A bought rotary switch reports whether a breaker is open. It sits in line with the main shaft, and this part turns its rotor.

- Drive: a steel pin of 6 mm, parallel to the shaft at 32 mm radius. With the breaker open it stands at 266 degrees, anticlockwise from the right, seen from the switch. It swings 38 degrees. Its end lies 2.2 mm past the shoulder of the rotor, toward the switch.
- The main shaft bends under load and may lie 1 mm off the switch's axis. None of that may press on the rotor's bearings.
- Rotor end: 7.95 mm round with two flats 6 mm apart, horizontal when the breaker is open. It stands 1.8 mm out of its shoulder; an M4 screw with a 9 mm washer closes it off.
- Switch torque is small. No lubrication for 10,000 operations.
- One in each breaker, 1,000 a year.

The misalignment decides the shape. A round hole on the pin would force the two axes together, so the pin runs in a radial slot, 10 x 6.2 mm, centred at 32 mm. It can move 2 mm in or out, twice what is asked, while 0.2 mm of play across keeps the switch's timing close.

Brass slides on the steel pin without grease and needs no plating that could wear through. The part is flat, so it is laser cut from sheet and tumbled.

The sheet is 2 mm thick. That is 0.2 mm more than the rotor's end stands out, so the screw clamps the lever and not the rotor. The hub's hole is 8 mm with flats 6.1 mm apart, turned so that the slot meets the pin when the breaker is open.

The lever also goes on with the wrong face to the switch. The slot is only 4.4 degrees off square to the flats, which is hard to see, and the rotor then stands 8.9 degrees out, nearly a quarter of the pin's swing. So a half-round notch of 2 mm radius in one edge, 15 mm from the hub's centre, shows which face goes to the switch. With the slot below the hub, the notch lies on the right as seen from the switch, and on the left for the fitter, who looks at the screw's side.

The outline tapers from an 8 mm radius at the hub to 6 mm at the tip. That leaves about 3 mm of brass beside the slot and beyond it.

CAD program (FreeCAD, mm):

```python
"""Auxiliary lever. A pin that turns with the main shaft drives it in a slot, so the switch takes no load as the main shaft bends or lies off its axis.
Drawn as seen from the switch, with the breaker open; the upper face bears on the rotor's shoulder."""

import math
import FreeCAD as App
import Part
from FreeCAD import Vector


def polar(radius, angle):
    return Vector(radius * math.cos(math.radians(angle)), radius * math.sin(math.radians(angle)), 0)


def heading(way):
    return math.degrees(math.atan2(way.y, way.x))


RUN = 0.05  # running play, off the shaft
POINTER_AT = Vector(134, 292, 0)
MAIN_AT = Vector(120, 350, 0)
MAIN_SWING = 36
TELL_PIN = MAIN_AT + polar(32, heading(POINTER_AT - MAIN_AT) - MAIN_SWING / 2)
AUX_SHAFT = 8
AUX_FLAT = 3
AUX_LEVER_T = 2
AUX_SLOT = (10, 6.2)
AUX_NOTCH = (2, 15, 29)  # radius; its centre, on the lever's edge: distance from the hub's centre, degrees from the slot


def arms(a, ra, b, rb):
    """Outline of a lever: two eyes (centre, radius) joined by their tangents."""
    way, spread = heading(b - a), math.degrees(math.acos((ra - rb) / (b - a).Length))
    a1, a2 = a + polar(ra, way - spread), a + polar(ra, way + spread)
    b1, b2 = b + polar(rb, way - spread), b + polar(rb, way + spread)
    return Part.Face(Part.Wire([
        Part.LineSegment(a1, b1).toShape(),
        Part.Arc(b1, b + polar(rb, way), b2).toShape(),
        Part.LineSegment(b2, a2).toShape(),
        Part.Arc(a2, a - polar(ra, way), a1).toShape(),
    ]))


def panel(w, h, at, turn):
    """A slot with round ends, w long overall."""
    x, r = (w - h) / 2, h / 2
    face = Part.Face(Part.Wire([
        Part.LineSegment(Vector(-x, -r, 0), Vector(x, -r, 0)).toShape(),
        Part.Arc(Vector(x, -r, 0), Vector(x + r, 0, 0), Vector(x, r, 0)).toShape(),
        Part.LineSegment(Vector(x, r, 0), Vector(-x, r, 0)).toShape(),
        Part.Arc(Vector(-x, r, 0), Vector(-x - r, 0, 0), Vector(-x, -r, 0)).toShape(),
    ]))
    face.Placement = App.Placement(at, App.Rotation(Vector(0, 0, 1), turn))
    return face


def flatted(d, above, below, t):
    """A round bar with a flat so far above its centre, and another below, through a plate t thick."""
    bar = Part.makeCylinder(d / 2, t + 2, Vector(0, 0, -1))
    return bar.common(Part.makeBox(2 * d, above + below, t + 2, Vector(-d, -below, -1)))


pin = TELL_PIN - MAIN_AT
lever = arms(Vector(0, 0, 0), AUX_SHAFT, pin + polar(2, heading(pin)), 6).extrude(Vector(0, 0, AUX_LEVER_T))
lever = lever.cut(flatted(AUX_SHAFT, AUX_FLAT + RUN, AUX_FLAT + RUN, AUX_LEVER_T))
slot = panel(*AUX_SLOT, pin - Vector(0, 0, 1), heading(pin)).extrude(Vector(0, 0, AUX_LEVER_T + 2))
lever = lever.cut(slot)
# The notch shows which face goes to the switch: seen from there, with the slot down, it is on the right
radius, out, way = AUX_NOTCH
lever = lever.cut(Part.makeCylinder(radius, AUX_LEVER_T + 2, polar(out, heading(pin) + way) - Vector(0, 0, 1)))

result = lever
Part.show(result)
```
